- Closes the underside of an upholstered curl pad, hiding the raw edge of the cover's hem.
- Datum: midway between the pad's two M8 bolts, which are at y = ±45 mm. x runs toward the pad's rolled top edge.
- Pad outline, symmetrical about y = 0, as corners with their radii: (45, 243) R400, (-98, 204) R55, (-143, 72) R50, (-97, 0) R65. From x = 45 the sides run straight on toward the roll.
- The cover's hem is turned 20 mm in under the board. Along the roll, the hem is a strip from x = 46 to 70 mm.
- A steel plate, 90 x 140 mm, clamps against the middle.
- Staples go in 12 mm inside the outline, and at x = 58 mm along the roll.
- Must not show from above. Sweat and rubbing; no load.
- 2,000 a year.

The piece has to cover the hem's inner edge all round, yet stay out of sight. I set its edge 5 mm inside the pad's outline, so it laps the 20 mm hem by 15 mm. Along the roll it ends straight at x = 65 mm, which covers 19 mm of the 24 mm strip.

The staples then stand 7 mm in from the cloth's edge. One row goes through backing and hem together, so the hem needs no fixing of its own.

Fabric 1 mm thick lies flat under the steel plate. Two holes of 8.2 mm let the M8 bolts through.

The outline has curves and a hollow at the front that would be slow to cut by hand. A steel-rule die cuts outline and holes in one stroke, and is a cheap tool.

CAD program (OpenSCAD, mm):

```openscad
// Arm backing.

$fn = 96;
ARC_STEPS = 32;  // facets per rounded corner of the outline

ARM_PAD = [[45, 243, 400], [-98, 204, 55], [-143, 72, 50], [-97, 0, 65]];  // half outline: corners and their radii
ROLL = [102, 15.5];
CLOTH = 1;
BACKING_HOLE = 8.2;
BACKING_EDGE = 5;
ROLL_HEM = [46, 70];  // a strip that is sewn to the roll's cloth and stapled under the board
POST_BOLTS = 90;
SIDES = [-1, 1];

NUTS = [for (s = SIDES) [0, s * POST_BOLTS / 2]];

function xy(p) = [p[0], p[1]];
function unit(v) = v / norm(v);

// Points of the arc that rounds corner p, between its neighbours a and b
function rounded(a, p, b) =
    let (r = p[2])
    r == 0 ? [xy(p)] :
    let (
        u = unit(xy(a) - xy(p)),
        v = unit(xy(b) - xy(p)),
        half = acos(u * v) / 2,
        centre = xy(p) + unit(u + v) * r / sin(half),
        from = xy(p) + u * r / tan(half) - centre,
        start = atan2(from[1], from[0]),
        turn = sign(cross(v, u)) * (180 - 2 * half)
    )
    [for (i = [0 : ARC_STEPS])
        let (t = start + turn * i / ARC_STEPS)
        centre + r * [cos(t), sin(t)]];

module outline(inset) {
    side = concat([[ROLL[0] + inset, ARM_PAD[0][1], 0]], ARM_PAD);
    corners = concat(side, [for (i = [len(side) - 2 : -1 : 0]) [side[i][0], -side[i][1], side[i][2]]]);
    n = len(corners);
    offset(delta = -inset)
        polygon([
            for (i = [0 : n - 1])
                each rounded(corners[(i + n - 1) % n], corners[i], corners[(i + 1) % n])
        ]);
}

// The arm pad's underside ends at its roll.
module under_board(inset) {
    difference() {
        outline(inset);
        translate([ROLL_HEM[1] - inset, -1.5 * ARM_PAD[0][1]])
            square([ROLL[0], 3 * ARM_PAD[0][1]]);
    }
}

// Drawn flat; inside the hem it lies against the board
linear_extrude(CLOTH)
    difference() {
        under_board(BACKING_EDGE);
        for (p = NUTS)
            translate(p)
                circle(d = BACKING_HOLE);
    }
```
